In a robot arm's joint, a hollow shaft carries the motor's rotor and drives a strain wave reducer. Distances run rearward from the reducer's back face.

- Reducer input: hub 24 mm outside, 19 mm bore, ending at 6.5. It can be backed from the front during assembly.
- Rotor ring: bore 26.04, from 8.5 to 26.5, inside a stator bore of 35.
- Ball bearing 17 x 26 x 5, from 32 to 37.
- Brake disc: from 38 to 46, bore 17.04 with two flats 15.5 apart. It must slide freely lengthwise.
- Encoder disc: bore 17.02, from 48.7 to 52.7, with a set screw. A circuit board follows at 54.
- A tube of 12 mm passes through and turns separately.
- 0.75 N m at peak, up to 2700 rpm.

Three shafts are needed a year.

The tube and the brake's flats squeeze the wall from both sides, so the shaft is steel, C45. A 13 mm bore leaves 0.5 mm round the tube. The flats are 15.3 mm apart, 0.2 less than the disc's, so the disc slides; the wall there is still 1.15 mm.

At the front a collar, 29 mm across, forms a cup 6 mm deep that presses over the reducer's hub with 0.04 mm of grip. At about 35 MPa and a friction of 0.12 it holds some 22 N m, against 0.75 needed. The collar's rear face also stops the rotor ring on its 26 mm seat, where it is bonded.

From there the shaft steps down to 17.01 mm for the bearing, and runs on at that size under brake and encoder. It is turned from the tail, bored in soft jaws and milled for the flats. Bearing seat and press fit are ground in line, because at 2700 rpm they must run true to each other.

The part in CadQuery (millimetres):

```python
"""Large rotor shaft. The reducer's back face lies at z = -28.5, and rearward is -z. Two flats behind the bearing drive the brake's disc, which only slides on."""

import cadquery as cq

BEARING_GRIP = 0.01  # ground seats stand this much over a bearing's bore
BRAKE_T = 10
TAIL_D = 17
INPUT_GRIP = 0.04
BRAKE_FLATS = 15.5
TAIL_FLATS = BRAKE_FLATS - 0.2  # the brake's disc is centred on the round and slides freely on the flats
STANDOFF_L = 7
DISC_GAP = 1.3

depth, hub, stack, rotor_bore = 28.5, 24, 14, 26
rear = -depth
stack_z = rear - 10.5 - stack  # the stator's shoulder
case_z = stack_z - 12.5
brake_z = case_z - BRAKE_T
board_z = brake_z - STANDOFF_L

top, end = rear - 0.5, board_z + DISC_GAP
tail, grip = (TAIL_D + BEARING_GRIP) / 2, (hub - INPUT_GRIP) / 2
seat = rotor_bore / 2

# The section (r, z) of a round piece.
section = [
    (6.5, end),
    (tail - 0.4, end),
    (tail, end + 0.4),
    (tail, stack_z - 2),
    (seat - 0.5, stack_z - 2),
    (seat, stack_z - 1.5),
    (seat, top - 8),
    (hub / 2 + 2.5, top - 8),
    (hub / 2 + 2.5, top),
    (hub / 2 + 0.3, top),
    (grip, top - 0.3),
    (grip, top - 6),
    (6.5, top - 6),
]
shaft = cq.Workplane("XZ").polyline(section).close().revolve(360, (0, 0, 0), (0, 1, 0))

flat_x = (TAIL_FLATS / 2 + TAIL_D) / 2
flats = (
    cq.Workplane("XY", origin=(0, 0, board_z))
    .pushPoints([(-flat_x, 0), (flat_x, 0)])
    .rect(TAIL_D - TAIL_FLATS / 2, 2 * TAIL_D)
    .extrude(case_z - 0.5 - board_z)
)

result = shaft.cut(flats)
```
